A child sets a toy robot's arm by hand, and this piece makes it stay there. It also keeps the arm's stub from pulling out of the body.

Datum: the shoulder's axis, and the end of the stub's round part, where its square begins, z running into the body. The stub is 11.8 mm across and ends in a 6 mm square, 2.3 long, with a pilot hole for a 2.6 mm screw. It turns in a bearing whose end, 15 mm across outside, lies 0.2 mm short of z = 0. Round that stands a fixed ring, 27 mm across inside, with 24 beads 2 mm thick on a radius of 13.6 mm, reaching to z = 3.8.

Arm and load pull with up to 0.03 N m. It should give way at about 0.05 N m, alike in both directions, for years of play. Yearly need: 200,000.

Something on the stub has to spring over the beads. A single-ended spring arm would feel different each way, so I use two opposite bows, each held at both ends. They are 1 mm thick on a radius of 11.3 mm.

Each bow carries a blunt nose of 3.4 mm radius that rests between two beads. The contact flank is asin(1.78 / 4.4) = 24 degrees on both sides, and the nose has to give 0.36 mm to pass, including 0.1 of preload. The beads set steps of 15 degrees. I estimate 0.05 N m for the pair, to be tested.

Acetal suits it: springy, slippery and good for many cycles. The whole wheel is one moulding.

A 6.15 mm square socket takes the torque, so the screw only clamps, through a 1.5 mm floor. Two tabs reach 8.1 mm from the axis, beyond the bearing's edge, and hold the stub in. The bows are 2.9 mm wide, within the beads' length.

CAD program (FreeCAD, mm):

```python
"""Click wheel. It keeps the stub in its bore. Two bows, each held at both ends, press a blunt nose between the torso's beads on flanks of 24 degrees, alike both ways. Here z runs out of the body, against the brief's, so the wheel lies from z = 0 to -3.8."""

import FreeCAD as App
import Part
from FreeCAD import Vector
from math import asin, cos, degrees, pi, radians, sin, sqrt, tan

CORE_DRAFT = 0.6  # bosses and bores
HIP_SCREW = (2.6, 8)
SEAT = 1.5  # plastic under a screw's head
STUB_D = 11.8
STUB_SQUARE = 6
CLICK_R, CLICKS, CLICK_T, CLICK_BEAD = 13.6, 24, 3.8, 2
BOW_R, BOW_T, BOW_SPAN, CLICK_HUB_R, NOSE_R, NOSE_PRELOAD = 11.3, 1, 70, 5.2, 3.4, 0.1


def slope(angle):
    return tan(radians(angle))


def polar(r, angle, centre=Vector(0, 0, 0)):
    return centre + Vector(r * cos(radians(angle)), r * sin(radians(angle)), 0)


def centred(w, h, r, at=Vector(0, 0, 0)):
    """The wire of a rectangle with round corners, centred on a point."""
    arcs = []
    for i, (x, y) in enumerate([(1, 1), (-1, 1), (-1, -1), (1, -1)]):
        c = at + Vector(x * (w / 2 - r), y * (h / 2 - r), 0)
        arcs.append(Part.Arc(polar(r, 90 * i, c), polar(r, 90 * i + 45, c), polar(r, 90 * i + 90, c)))
    edges = []
    for arc, following in zip(arcs, [*arcs[1:], arcs[0]]):
        edges += [arc.toShape(), Part.makeLine(arc.EndPoint, following.StartPoint)]
    return Part.Wire(edges)


def sector(inset=0.0):
    """The face of a bow's sector with round outer corners, drawn in by inset."""
    outer, r = BOW_R + BOW_T / 2 - inset, 2 - inset
    angle = 90 - BOW_SPAN + degrees(asin(2 / (outer - r)))
    centre = polar(outer - r, angle)
    apex = Vector(0, inset / sin(radians(BOW_SPAN)), 0)
    right = [polar(r, -BOW_SPAN, centre), polar(r, (angle - BOW_SPAN) / 2, centre), polar(outer, angle)]
    left = [Vector(-p.x, p.y, 0) for p in reversed(right)]
    return Part.Face(Part.Wire([
        Part.makeLine(apex, right[0]),
        Part.Arc(*right).toShape(),
        Part.Arc(right[2], Vector(0, outer, 0), left[0]).toShape(),
        Part.Arc(*left).toShape(),
        Part.makeLine(left[2], apex),
    ]))


def clear(screw):
    return screw[0] + 0.3


half_pitch, reach = pi / CLICKS, NOSE_R + CLICK_BEAD / 2
nose = CLICK_R * cos(half_pitch) - sqrt(reach ** 2 - (CLICK_R * sin(half_pitch)) ** 2) + NOSE_PRELOAD
depth = CLICK_T - 0.9
down = Vector(0, 0, -depth)

bow = sector().extrude(down).fuse(Part.makeCylinder(NOSE_R, depth, Vector(0, nose, -depth)))
window = sector(BOW_T).extrude(down)
bow = bow.cut(window)

# tabs that bear on the bearing's end
tabs = [Part.Face(centred(6, 5, 1.5, Vector(0, way * (STUB_D / 2 - 0.3), 0))).extrude(down) for way in (-1, 1)]

hub = Part.makeCylinder(CLICK_HUB_R, depth, down)
post_r = CLICK_HUB_R - 0.2
post = Part.makeCone(post_r, post_r + 0.9 * slope(CORE_DRAFT), 0.9, Vector(0, 0, -CLICK_T))
part = hub.multiFuse([bow, bow.rotated(Vector(0, 0, 0), Vector(0, 0, 1), 180), *tabs, post]).removeSplitter()

square_depth = CLICK_T - SEAT
inset = square_depth * slope(CORE_DRAFT)
root = centred(STUB_SQUARE + 0.15, STUB_SQUARE + 0.15, 0.5)
tip = centred(STUB_SQUARE + 0.15 - 2 * inset, STUB_SQUARE + 0.15 - 2 * inset, 0.5 - inset, Vector(0, 0, -square_depth))
part = part.cut(Part.makeLoft([root, tip], True, True))
part = part.cut(Part.makeCylinder(clear(HIP_SCREW) / 2, CLICK_T, Vector(0, 0, -CLICK_T)))

result = part.removeSplitter()
Part.show(result)
```
